This part hangs a driven wheel's bearing housing from a robot's steel side rail. Take the wheel's axle as datum; the ground is 150 mm below. The rail's outer face runs from 50 to 75 mm above the axle, and a floor lies on its top, so nothing may rise higher. The housing has a 116 mm flange against our outer face, an 83.7 mm spigot 5 mm long, and four M6 screws on a 100 mm circle that leave 6 mm for thread. Its gearmotor, 79.4 mm over the corners, must pass through from outside. In a bump the wheel presses up with 490 N, 76 mm outboard of our face. Drive torque peaks at 40 N m. Expect wet and grit. Two per robot, 200 a year.

The part must weld to a steel rail and hold M6 threads, so it is S235 plate, 6 mm thick. That gives one diameter of thread, all that the screws can reach. Laser cutting gives the outline; the 84 mm bore and the threads are machined, because the bore locates the axle. The bore also lets the gearmotor through.

The plate is 130 mm wide and reaches from the rail's top to 62 mm below the axle. That leaves 23 mm beside the bore and 20 mm below it, and the bore's edge stays 8 mm under the rail.

The bump makes 490 x 0.079 = 39 N m at mid-thickness. If the two webs beside the bore took all of it, without help from the housing, they would see 39,000 / (46 x 6² / 6) = 141 MPa, under S235's yield. The lower corners have a 40 mm radius, which still backs the whole round flange.

The part in build123d (millimetres):

```python
"""Drive plate. Welded to a rail's outer face, with a mandrel through both plates; the origin is on the axle, on the outer face, and y is up."""

import math
from build123d import *

TUBE = 25
FRAME_Z = 200
PLATE_T = 6
DRIVE_PLATE_W = 130
DRIVE_PLATE_DROP = 62
TYRE_D = 300
AXLE_Z = TYRE_D / 2
HOUSING_PCD = 100
HOUSING_SPIGOT = 84


def sin(degrees):
    return math.sin(math.radians(degrees))


def cos(degrees):
    return math.cos(math.radians(degrees))


def bolt_circle(diameter, count=4, start=45):
    return [(diameter / 2 * cos(start + k * 360 / count), diameter / 2 * sin(start + k * 360 / count)) for k in range(count)]


def outline(points):
    """A sketch through (x, y) or (x, y, corner radius) points."""
    flat = [p[:2] for p in points]
    if sum(a[0] * b[1] - b[0] * a[1] for a, b in zip(flat, flat[1:] + flat[:1])) < 0:
        flat.reverse()
    with BuildSketch() as sketch:
        Polygon(*flat)
        for x, y, radius in (p for p in points if len(p) == 3):
            fillet(sketch.vertices().sort_by_distance((x, y, 0))[0], radius)
    return sketch.sketch


half, top = DRIVE_PLATE_W / 2, FRAME_Z + TUBE - AXLE_Z
with BuildPart() as plate:
    extrude(outline([(half, top), (-half, top), (-half, -DRIVE_PLATE_DROP, 40), (half, -DRIVE_PLATE_DROP, 40)]), amount=-PLATE_T)
    Hole(HOUSING_SPIGOT / 2)
    with Locations(*bolt_circle(HOUSING_PCD)):
        Hole(6 / 2)  # M6

result = plate.part
```
